- Job: hang the two middle legs of a walking robot under its spine, let each leg's heading be turned by hand, then hold it.
- Datum: middle of the spine's underside; x forward, y sideways, z up.
- Spine: square tube, 25.4 mm wide. Two M5 bolts come down through it at x = ±5.5, y = 0 and reach z = -9.6.
- Leg posts: upright, 16 mm diameter, at y = ±43. Each leg's plate bears upward at z = -16.3, and a retaining ring on the post sits at z = +5.8.
- Loads: 199 N upward on one foot, 320 mm from the midline. Walking also turns a post with 11 N m.
- Dry indoor use; headings change between experiments.
- One a year.

The beam must be stiff across the spine and grip two posts that sometimes turn. I mill it from 7075-T6, 126 mm long and 22 mm square, which fills the height between leg plate and retaining ring. A saddle 25.5 mm wide and 5.7 mm deep keeps it square to the spine.

The stumble bends it with 199 × 0.32 = 64 N m. The weakest section lies under the saddle, 16.3 mm deep, where the two bolt threads leave 12 mm of the width: about 120 MPa, well inside this alloy.

Each post has a 16.05 mm bore. A 2 mm slit runs from there to the beam's end, and an M5 screw closes it 14 mm outboard of the post's axis. At 5 kN and a friction of 0.15, the grip is 2 × 0.15 × 5000 × 0.008 = 12 N m, before counting the screw's leverage. Loosening one screw frees the heading, without steps, over 21°: once it and the front leg on its side are lifted apart, a leg turns 3.2° one way before its cylinders meet the spine, and 17.9° the other way before they meet the front hip.

CAD program (build123d, mm):

```python
"""Middle beam. The origin is the middle of the spine tube, so the brief's z = 0 lies at z = -12.7 here."""

from functools import cache
from build123d import *

SPINE = 25.4
UNDER = -SPINE / 2
MIDDLE_HIP = (115, 77, -98)
GIMBAL = 34  # from a post's axis out to the leg's hip
BEAM_W, BEAM_TOP, BEAM_BOTTOM, SADDLE_PLAY = 22, -7, -29, 0.1
BEAM_BOLT_X = 5.5
CLAMP_LUG, CLAMP_SLIT, CLAMP_SCREW = 20, 2, 14  # the clamps round the leg posts
PLAY = 0.05
LEAD = 0.4
TUBE_D = 16
CLEAR = {2.5: 2.7, 3: 3.4, 4: 4.5, 4.83: 5.1, 5: 5.5, 6: 6.6, 6.35: 6.6, 7.94: 8.2, 11.11: 11.3, 15.88: 16}
UP = (Align.CENTER, Align.CENTER, Align.MIN)
DOWN = (Align.CENTER, Align.CENTER, Align.MAX)
X = Vector(1, 0, 0)
Z = Vector(0, 0, 1)


def hole(at, out, d, depth, lead=0, far_lead=0):
    """A hole into the face that looks toward out, with lead-in chamfers."""
    mouth = Plane(at, z_dir=out)
    with Locations(mouth):
        Cylinder(d / 2, depth, align=DOWN, mode=Mode.SUBTRACT)
        if lead:
            Cone(d / 2, d / 2 + lead, lead, align=DOWN, mode=Mode.SUBTRACT)
    if far_lead:
        with Locations(mouth.offset(-depth)):
            Cone(d / 2 + far_lead, d / 2, far_lead, align=UP, mode=Mode.SUBTRACT)


BEAM_MIDDLE = (BEAM_TOP + BEAM_BOTTOM) / 2
MIDDLE_POST_Y = MIDDLE_HIP[1] - GIMBAL


def saddle(bottom):
    """The notch in which a beam takes the spine, and the threads for its two bolts."""
    with Locations((0, 0, UNDER)):
        Box(BEAM_W, SPINE + SADDLE_PLAY, SPINE, align=UP, mode=Mode.SUBTRACT)
    for side in (-1, 1):
        hole((side * BEAM_BOLT_X, 0, UNDER), Z, 5, UNDER - bottom)


@cache
def make_middle_beam():
    """Its slit ends clamp the middle leg posts, so that each leg's heading is set by hand."""
    with BuildPart() as beam:
        with BuildSketch(Plane.XY.offset(BEAM_BOTTOM)):
            RectangleRounded(BEAM_W, 2 * (MIDDLE_POST_Y + CLAMP_LUG), 2)
        extrude(amount=BEAM_TOP - BEAM_BOTTOM)
        saddle(BEAM_BOTTOM)
        for side in (-1, 1):
            hole((0, side * MIDDLE_POST_Y, BEAM_TOP), Z, TUBE_D + PLAY, BEAM_TOP - BEAM_BOTTOM, LEAD, LEAD)
            with Locations((0, side * (MIDDLE_POST_Y + CLAMP_LUG / 2), BEAM_MIDDLE)):
                Box(CLAMP_SLIT, CLAMP_LUG, BEAM_TOP - BEAM_BOTTOM, mode=Mode.SUBTRACT)
            screw = (BEAM_W / 2, side * (MIDDLE_POST_Y + CLAMP_SCREW), BEAM_MIDDLE)
            hole(screw, X, 5, BEAM_W)
            hole(screw, X, CLEAR[5], BEAM_W / 2)
    return beam.part


result = make_middle_beam()
```
